This hollow shaft drives one arm of a vacuum robot. It turns inside a tube of 60 mm bore, and a smaller shaft of up to 23 mm turns inside it. Heights are from the lower face of its lower bearing.

- Two bearings 50 x 65 x 7 start at 0 and 250.5.
- A magnetic fluid seal 54 x 68 x 14 sits on the upper one. Its field closes through the shaft.
- The inner shaft's bearing, 20 x 32 x 7, starts at 263.5 inside our shaft, and its seal, 20 x 32 x 12, follows. This too is a magnetic fluid seal, but its field closes through the inner shaft.
- A band pulley of 70 mm sits on top, its seat at 282.5.
- A motor's rotor hub takes the lower end, down to −66.

Peak torque is 25 N m either way, without play; the band pulls sideways with about 0.7 kN. The shaft goes in from above, through both bearings. The top stands in vacuum. 60 a year.

The outer seal decides the material: its field has to run through the shaft, so it must be magnetic, and the vacuum end must not rust. Stainless 420 is both. It is turned from hollow bar, 348.5 mm long, and the seats for bearings, hub and seals are ground.

For the inner seal, magnetic steel is the wrong housing: touching the seal's pole rings, it draws off the field that should reach the inner shaft, and the seal may leak. So that seal must be ordered with a non-magnetic shell round its pole rings, some 1.5 mm thick and within its 32 mm.

The diameters step one way only. The lower end is 49.47 mm for the rotor hub, the middle 50 for the bearings, and the top 54 for the seal. So the shaft drops in from above until its shoulder meets the upper bearing.

A 26 mm bore clears the 23 mm inner shaft by 1.5 mm all round. At the top it opens to 32 mm, 19 deep, for the inner bearing and seal in line.

Torque hardly loads the 12 mm wall, about 1 MPa. The thickness is there for six M5 threads in each end face. Clamped by these, hub and pulley hold by friction, some 75 N m by estimate, with no key to work loose.

The model, in build123d:

```python
"""Reach shaft, standing on z = 0; the lower bearing's lower face is at z = 66. Its top holds the inner shaft's upper bearing and seal, in one bore."""

from math import cos, radians, sin
from build123d import *

CHAMBER_LOW = 912
NECK_L = 195
NECK_LOW = CHAMBER_LOW - NECK_L
STAGE_H = 66
STAGE_PLATE = 16
PILOT_H = 2
PILOT_PLAY = 0.03
STAGE_TOP = NECK_LOW - STAGE_PLATE
STAGE_LOW = STAGE_TOP - 3 * STAGE_H
ROTOR_END = 55
TURN_D = 80
REACH_D = 50
INNER_D = 20
HUB_BOLTS = {"Turn": (4, 8, 36), "A": (5, 6, 19)}
HUB_Z = CHAMBER_LOW + 4
HUB_FLOOR = 8
HUB_PILOT = 1.5
PULLEY_H = 13
PULLEY_SOCKET = 3.5
PULLEY_CIRCLE = 21.5
PULLEY_Z = {"A": HUB_Z + HUB_FLOOR + 1, "B": HUB_Z + HUB_FLOOR + PULLEY_H + 2}
CLAMP_GAP = 0.5
LEAD_IN = 0.5
DOWNWARD = (Align.CENTER, Align.CENTER, Align.MAX)


def top(z):
    return Plane.XY.offset(z), 1


def under(z):
    return Plane.XY.offset(z), -1


def seats(face, at, sunk=0):
    """Places on a face, their z pointing out of it."""
    plane, way = face
    return [plane.location * Pos(u, v, -way * sunk) * Rot(0 if way > 0 else 180, 0, 0) for u, v in at]


def polar(radius, angles):
    return [(radius * cos(radians(a)), radius * sin(radians(a))) for a in angles]


def circle_of(count, radius, start=0):
    return polar(radius, [start + 360 * k / count for k in range(count)])


def polygon(*corners):
    with BuildSketch() as shape:
        with BuildLine():
            Polyline(*corners, close=True)
        make_face()
    return shape.sketch


def holes(face, at, d, depth):
    with Locations(*seats(face, at)):
        Cylinder(d / 2, depth, align=DOWNWARD, mode=Mode.SUBTRACT)


def tapped(face, at, d, depth):
    """Metric coarse threads, at their major diameter."""
    holes(face, at, d, depth)


def turned(*profile, mode=Mode.ADD):
    """Revolves a profile of (diameter, z) corners about z."""
    revolve(Plane.XZ * polygon(*[(d / 2, z) for d, z in profile]).face(), Axis.Z, mode=mode)


STAGE_Z = {name: STAGE_TOP - k * STAGE_H for k, name in enumerate(("Turn", "A", "B"))}
SHAFT_TOP = {"Turn": HUB_Z + HUB_PILOT, "A": PULLEY_Z["A"] + PULLEY_SOCKET, "B": PULLEY_Z["B"] + PULLEY_H - CLAMP_GAP}
TAIL_Z = STAGE_LOW + PILOT_H - 7  # the inner shaft's lower bearing
SHAFT_END = {"Turn": STAGE_Z["Turn"] - ROTOR_END, "A": STAGE_Z["A"] - ROTOR_END, "B": TAIL_Z + CLAMP_GAP}
HUB_SEAT = {"Turn": TURN_D - 0.5, "A": REACH_D - 0.5, "B": INNER_D}
SEAL_LENGTH = {"Reach": 14, "Inner": 12}
INNER_BEARING_Z = SHAFT_TOP["A"] - SEAL_LENGTH["Inner"] - 7
PULLEY_BOLTS = circle_of(6, PULLEY_CIRCLE, 30)


def hub_bolts(axis):
    return circle_of(*HUB_BOLTS[axis][1:])


high, low, step, end = SHAFT_TOP["A"], SHAFT_END["A"], SHAFT_TOP["Turn"] - SEAL_LENGTH["Reach"], HUB_SEAT["A"] - PILOT_PLAY
seat_top = SHAFT_END["Turn"] + LEAD_IN
profile = [(26, low), (end - 1, low), (end, low + LEAD_IN), (end, seat_top), (REACH_D, seat_top + LEAD_IN), (REACH_D, step), (53, step), (54, step + LEAD_IN),
           (54, high - LEAD_IN), (53, high), (33, high), (32, high - LEAD_IN), (32, INNER_BEARING_Z), (26, INNER_BEARING_Z)]
with BuildPart() as shaft:
    turned(*[(d, z - low) for d, z in profile])
    tapped(top(high - low), PULLEY_BOLTS, 5, 13)
    tapped(under(0), hub_bolts("A"), HUB_BOLTS["A"][0], 13)

result = shaft.part
```
